- Seals one side of a ball valve for rough vacuum, and by its friction holds the ball at any setting.
- Ball: 15 mm in diameter, hard chromed, with an 8 mm bore. It turns 90° by hand.
- Pocket: 13 mm across, its flat floor 7.8 mm from the ball's centre and at least 1.8 mm deep. The floor has an 8 mm opening at most.
- An opposite ring presses the ball with the same force. Metal stops fix the distance between the pockets, so this part's own length sets the squeeze; aim at 0.1 mm.
- Pressure difference 1 bar. No grease; resin vapour; 5 to 50 °C.
- 12,000 a year.

A dry, sliding seal in resin vapour calls for PTFE: it has low friction, and resin doesn't stick to it. The ring is turned from rod and faced on both sides, since its length decides how hard it grips.

Outside it measures 12.95 mm, so it drops into the 13 mm pocket. The 8 mm bore matches the ball's and leaves the passage free.

The front is a cup of the ball's own 7.5 mm radius. It touches in a band from 8 to about 10.5 mm across instead of on a sharp edge that would creep. The cup stands 0.06 mm too close to the ball and the back 0.04 mm too deep for the pocket; together they make the 0.1 mm of squeeze.

At 1 bar the air pushes the ball with under 9 N (π/4 × 10.5² × 0.1), so this built-in squeeze, not the pressure, must do the sealing.

The part in build123d (millimetres):

```python
"""Seat."""

from build123d import *

BORE = 8  # air passage
BALL_R = 7.5
SEAT_D = 12.95
SEAT_FACE = 5.3
SEAT_BACK = 7.8
SEAT_SQUEEZE, BACK_SQUEEZE = 0.06, 0.04  # at the cup and at the back, once the metal stops meet
UP = (Align.CENTER, Align.CENTER, Align.MIN)


def ring(outside, bore, height):
    with BuildPart() as part:
        Cylinder(outside / 2, height, align=UP)
        Hole(bore / 2)
    return part.part


with BuildPart() as seat:
    with Locations(Plane.YZ.offset(SEAT_FACE)):
        add(ring(SEAT_D, BORE, SEAT_BACK + BACK_SQUEEZE - SEAT_FACE))
    with Locations((-SEAT_SQUEEZE, 0, 0)):
        Sphere(BALL_R, rotation=(0, 90, 0), mode=Mode.SUBTRACT)

result = seat.part
```
